The rubber root of a gripper finger is held against this part, which hangs from an acrylic arm. From the root's front shoulder, on its centre line, the root runs 12 mm back and is 24.6 mm wide; two 3.2 mm posts tapped M2 stand 6 mm back and 13.3 mm to each side, and the arm ends in a tongue 3.5 mm long and 8 mm wide, centred 7.5 mm back and 2.4 mm deep, with a hook 11.8 mm back that limits the room there. A 50 N knock on the finger's mounting reaches the part as 25 N at each post; the yearly need is 30.

The part has to press flat on the rubber, hold two posts and join an acrylic arm. A 3 mm acrylic plate does this, laser-cut in one pass and cemented to the arm. Before the cement it is annealed for two hours at 80 °C, because the laser leaves stress in the edges of the opening and cement would craze them.

It runs from 3.2 to 11.5 mm behind the shoulder, just clear of the arm's hook, and is 32.2 mm wide so that 2.8 mm of material surrounds each post's centre. The screw holes are 2.4 mm.

The opening for the tongue is 3.8 × 8.3 mm, which leaves 0.3 mm for cement. The tongue is 2.4 mm deep, so in a 3 mm plate it stops 0.6 mm short of the rubber.

The opening is also the weak section, with 4.5 mm of width left. Taken square to the plate, 25 N × 9.15 mm = 229 N mm on 4.5 × 3 mm gives 34 MPa, about half the strength of cast sheet.

CAD program (OpenSCAD, mm):

```openscad
// Seat plate.

$fn = 96;

plate_t = 3;
arm_t = 8;
clamp_x = -6;
clamp_y = 13.3;
clamp_w = 5.6;
clamp_hole = 2.4;
seat_x0 = -11.5;
seat_x1 = -3.2;
tenon_x = -7.5;
tenon_l = 3.5;
tenon_play = 0.3;  // two-part acrylic cement fills the play

module rounded_rectangle(size, r) {
    offset(r) square([size.x - 2 * r, size.y - 2 * r], center = true);
}

linear_extrude(plate_t)
    difference() {
        translate([(seat_x0 + seat_x1) / 2, 0])
            rounded_rectangle([seat_x1 - seat_x0, 2 * clamp_y + clamp_w], clamp_w / 2);
        translate([tenon_x, 0])
            square([tenon_l + tenon_play, arm_t + tenon_play], center = true);
        for (y = [clamp_y, -clamp_y])
            translate([clamp_x, y]) circle(d = clamp_hole);
    }
```
